- Job: to carry the shoulder and head of a wooden figure above its two-stick mast.
- Datum: the neck's foot, on its centre line. Heights are from there.
- The mast's sticks are 12 mm wide and stand one in front and one behind, 13 mm apart. They end at 44 mm. Tape is wound round all three.
- 6 mm dowels pass through at these heights: 19 mm, front to back, shared with the mast; 70 mm, side to side, the shoulder axis; 120 mm, front to back, for a brace; 225 mm, front to back, for the throat.
- None of the dowels may turn in the neck.
- The figure's eyes are taped round the neck between 239 and 249 mm.
- The shoulder dowel pulls up with 25 N at most. The pull comes from a cylinder 26 mm to one side of the neck's middle.
- 2,000 a year, for classrooms.

The mast fixes the section. At 13 mm deep the neck fills the gap between the sticks, and at 12 mm wide it is flush with them, so the tape lies flat. The eyes' tape sets the length at 250 mm.

Planed pine strip, sawn, drilled in a jig and sanded along its edges, needs no other work. All four holes are 6.1 mm: a 6 mm dowel slides in by hand and glue stops it turning, where a driven fit would split the stick.

The shoulder hole takes the load. It leaves 3.45 mm of wood in front and behind, 83 mm² in all, so 25 N gives 0.3 MPa. As it acts 26 mm to one side, it also bends the neck sideways with 650 N·mm. The section modulus there is 2 × 3.45 × 12² / 6 = 166 mm³, which adds 3.9 MPa. Sound pine bears ten times the sum of 4.2 MPa. The shoulder dowel crosses the neck at right angles to the other three, and the nearest of those is 50 mm away, so no two holes meet.

The part in build123d (millimetres):

```python
"""Neck, lying down: x runs up from the middle of its foot, y from front to back, z from side to side."""

from build123d import *

STICK = 12
EDGE = 0.5  # sanded edges
GLUE_HOLE = 6.1  # a fixed dowel slides in by hand and is glued
LEAD_IN = 0.3  # on holes and on dowel ends
PANEL = 4
RAIL_HEIGHT = 12
PITCH = 25
BOARD = 2 * PANEL + RAIL_HEIGHT
STICK_HOLES = (25, 75, 125)
NECK_DEPTH = PITCH - STICK  # it fills the gap between the uprights, and is pinned and glued to both
NECK_LENGTH, NECK_FOOT = 250, 126
HIGH_DOWEL_Z = BOARD + STICK_HOLES[2]
SHOULDER_Z, BRACE_PIN_Z, HEAD_PIN_Z = 196, 246, 351
NECK_HOLES = [z - NECK_FOOT for z in (HIGH_DOWEL_Z, BRACE_PIN_Z, HEAD_PIN_Z)]
NECK_SHOULDER = SHOULDER_Z - NECK_FOOT


def stick(start, end, width=STICK, height=STICK, y=0):
    """A planed length along x."""
    with BuildSketch(Plane.YZ.offset(start), mode=Mode.PRIVATE) as section:
        with Locations((y, 0)):
            RectangleRounded(width, height, EDGE)
    extrude(section.sketch, amount=end - start)


def cross_hole(middle, along, d, through=STICK):
    """A hole right through, with a lead-in at both mouths."""
    for out in (Vector(along), -Vector(along)):
        with Locations(Plane(Vector(middle) + out * through / 2, z_dir=out)):
            CounterSinkHole(d / 2, d / 2 + LEAD_IN, through, 90)


with BuildPart() as neck:
    stick(0, NECK_LENGTH, NECK_DEPTH)
    for x in NECK_HOLES:
        cross_hole((x, 0, 0), (0, 1, 0), GLUE_HOLE, NECK_DEPTH)
    cross_hole((NECK_SHOULDER, 0, 0), (0, 0, 1), GLUE_HOLE)

result = neck.part
```
